A cable drum on a survey boat turns between two upright supports. This one carries its starboard bearing. Measure from the drum's axis, in an upright plane 122 mm to starboard of the drum's middle, here called the face.

- The deck's top is 99 mm below the axis. Two M5 bolts come up through it, 85 mm aft and 27 mm ahead of the axis, both 21 mm outboard of the face.
- The deck ends 34 mm outboard of the face and 41 mm ahead of the axis.
- A bearing housing fits from outboard, with a 34 mm pilot, 3 mm long, and four M4 screws on a 45 mm circle at 45° to the level.
- Parts on the drum sweep past 11 mm from the face.
- A snagged cable loads the bearing with 200 N, down and up to 28° from plumb. Normal hauling can also push it outboard with 70 N, and a snagged cable that leads off to the side with about 300 N.
- Water and salt spray.

Ten are wanted each year.

I drew a flat plate with one folded foot, which suits a load that runs down into the deck. A snag to the side sets its thickness, as the last sums show. I take 6 mm aluminium 5052-H32, which folds well and resists salt water. Half of it lies on the drum's side of the brief's face, 8 mm from the parts that sweep past. The outboard side thus stays 3 mm from that face, where the housing's 3 mm pilot needs it. The sheet is laser-cut, folded round a 12 mm inside radius and anodised.

The foot turns outboard, away from the drum, and reaches 32 mm from the brief's face. Its two 5.5 mm holes meet the deck bolts. They begin 3 mm beyond the bend, so they are drilled after folding, which would pull them out of round. The nuts clear the bend by 1.4 mm.

A head of 28 mm radius surrounds the 34.2 mm pilot hole and the four 4.5 mm screw holes. From it the plate widens to the bolts. Its aft edge slants more because that bolt is 85 mm away.

A 3 mm sheet with a window between two legs, each about 12 mm wide, would save weight and bear normal hauling. Side thrust strains such legs most: 70 N, 81 mm above the window's sill, gives 5.7 N m on 45 mm³, or 126 MPa. But about 100 N would bend them for good, and a snagged cable that leads off to the side brings 300 N. That gives 24.3 N m and 540 MPa, about three times the sheet's yield.

So the plate is 6 mm thick and has no window. The same snag gives 29 MPa at the top of the bend, and 83 MPa in the foot if 30 mm of it work at each bolt. If the front bolt, which is nearer the axis, takes three quarters of the load, the foot bears 125 MPa there, still below the yield of about 190 MPa. The plate weighs about 210 g, against 80 g for the thin one.

The thicker plate needs longer screws. I ask the reel's designer for M4 x 12 in place of M4 x 10 at the housing, and M5 x 40 in place of M5 x 35 through the deck.

CAD program (build123d, mm):

```python
"""Ring cheek, about the drum's axis: X points forward, Y up, and Z outboard from the brief's face."""

from math import cos, radians, sin
from build123d import *

FRAME_Z = 260
TUBE_D = 20
REEL_TUBE_X = 938
FRONT_X = 1050
DECK_T = 3
DECK_Z = FRAME_Z + TUBE_D / 2 + DECK_T
CLEAR = {3: 3.4, 4: 4.5, 5: 5.5, 6: 6.6, 8: 8.5, 12: 12.5, 16: 16.5}
REEL_X, REEL_Z = 1023, 372
MODULE = 1.5
GEAR_TEETH = 60
PINION_TEETH = 24
GEAR_CENTRES, PINION_DIP = MODULE * (GEAR_TEETH + PINION_TEETH) / 2, 20
PINION_AT = (-GEAR_CENTRES * cos(radians(PINION_DIP)), -GEAR_CENTRES * sin(radians(PINION_DIP)))
MOTOR_PILOT = 20
MOTOR_HOLES = (32, 30)
GUARD_SCREWS = ((-12, 31), (-12, -31))
GUARD_FRONT = (23, -50)
CHEEK_Y = 122  # the brief's face
CHEEK_T = 6  # bears a snag to the side
CHEEK_INWARD = 3  # so much of it lies on the drum's side of that face; the housing keeps its seat
CHEEK_BEND = 12  # inside radius
CHEEK_TOE = 154  # edge of the foot
CHEEK_BOLT_Y = 143
CHEEK_HEAD_R = 28
CHEEK_BAR = 13  # from a deck bolt to the plate's end
CHEEK_ROOT = 20  # height of the plate's upright ends above the deck; they end above the bend
CHEEK_X0, CHEEK_X1 = REEL_TUBE_X - CHEEK_BAR - REEL_X, FRONT_X + CHEEK_BAR - REEL_X
HOUSING_PILOT = 34
HOUSING_R = 22.5  # pitch radius of its screws
SIDES = (-1, 1)


def polar(r, angle):
    return r * cos(radians(angle)), r * sin(radians(angle))


def corners(length, width):
    return [(a * length / 2, b * width / 2) for a in SIDES for b in SIDES]


def bent_edge(t, height, radius):
    """Section of an edge that is bent up at an inside radius. It starts at the origin, on the sheet's underside, and its outer face lies radius + t further on."""
    outer = radius + t
    with BuildSketch() as section:
        with Locations((0, outer)):
            Circle(outer)
            Circle(radius, mode=Mode.SUBTRACT)
        Rectangle(outer, outer, align=Align.MIN, mode=Mode.INTERSECT)
        with Locations((radius, outer)):
            Rectangle(t, height - outer, align=Align.MIN)
    return section.sketch


HOUSING_SCREWS = [polar(HOUSING_R, 45 + 90 * k) for k in range(4)]
CHEEK_DROP = DECK_Z - REEL_Z
MOTOR_SCREWS = [(PINION_AT[0] + x, PINION_AT[1] + y) for x, y in corners(*MOTOR_HOLES)]
GUARD_PLACES = [(PINION_AT[0] + x, PINION_AT[1] + y) for x, y in GUARD_SCREWS] + [GUARD_FRONT]


def cheek_outline(drive):
    """A cheek's upright part about the reel's axis, down to its bend."""
    heel, knee = CHEEK_DROP + CHEEK_BEND + CHEEK_T, CHEEK_DROP + CHEEK_ROOT
    with BuildSketch() as frame:
        Polygon((CHEEK_X0, heel), (CHEEK_X1, heel), (CHEEK_X1, knee), (CHEEK_BAR, 0), (-CHEEK_BAR - 4, 0), (CHEEK_X0, knee), align=None)
        Circle(CHEEK_HEAD_R)
        if drive:
            with Locations((PINION_AT[0] - 2, PINION_AT[1] + 1)):
                RectangleRounded(56, 78, 10)
            Polygon((CHEEK_X0, knee), (0, 0), (0, 20), (PINION_AT[0], 8), PINION_AT, align=None)
        Circle(HOUSING_PILOT / 2 + 0.1, mode=Mode.SUBTRACT)
        with Locations(*HOUSING_SCREWS, *MOTOR_SCREWS * drive):
            Circle(CLEAR[4] / 2, mode=Mode.SUBTRACT)
        if drive:
            with Locations(PINION_AT):
                Circle(MOTOR_PILOT / 2 + 0.1, mode=Mode.SUBTRACT)
            with Locations(*GUARD_PLACES):
                Circle(CLEAR[3] / 2, mode=Mode.SUBTRACT)
    return frame.sketch


drive = False

way = -1 if drive else 1
inner = -way * CHEEK_INWARD  # the sheet's side toward the drum
with BuildPart() as plate:
    extrude(Pos(0, 0, inner) * cheek_outline(drive), amount=CHEEK_T, dir=(0, 0, way))
    bend = Plane((CHEEK_X0, CHEEK_DROP + CHEEK_BEND + CHEEK_T, inner), x_dir=(0, -1, 0), z_dir=(-way, 0, 0))
    extrude(bend * bent_edge(CHEEK_T, CHEEK_TOE - CHEEK_Y + CHEEK_INWARD, CHEEK_BEND), amount=CHEEK_X1 - CHEEK_X0, dir=(1, 0, 0))
    with Locations(*[Plane.XZ.offset(-CHEEK_DROP) * Pos(x - REEL_X, way * (CHEEK_BOLT_Y - CHEEK_Y)) for x in (REEL_TUBE_X, FRONT_X)]):
        Hole(CLEAR[5] / 2, depth=CHEEK_T)  # drilled after folding

result = plate.part
```
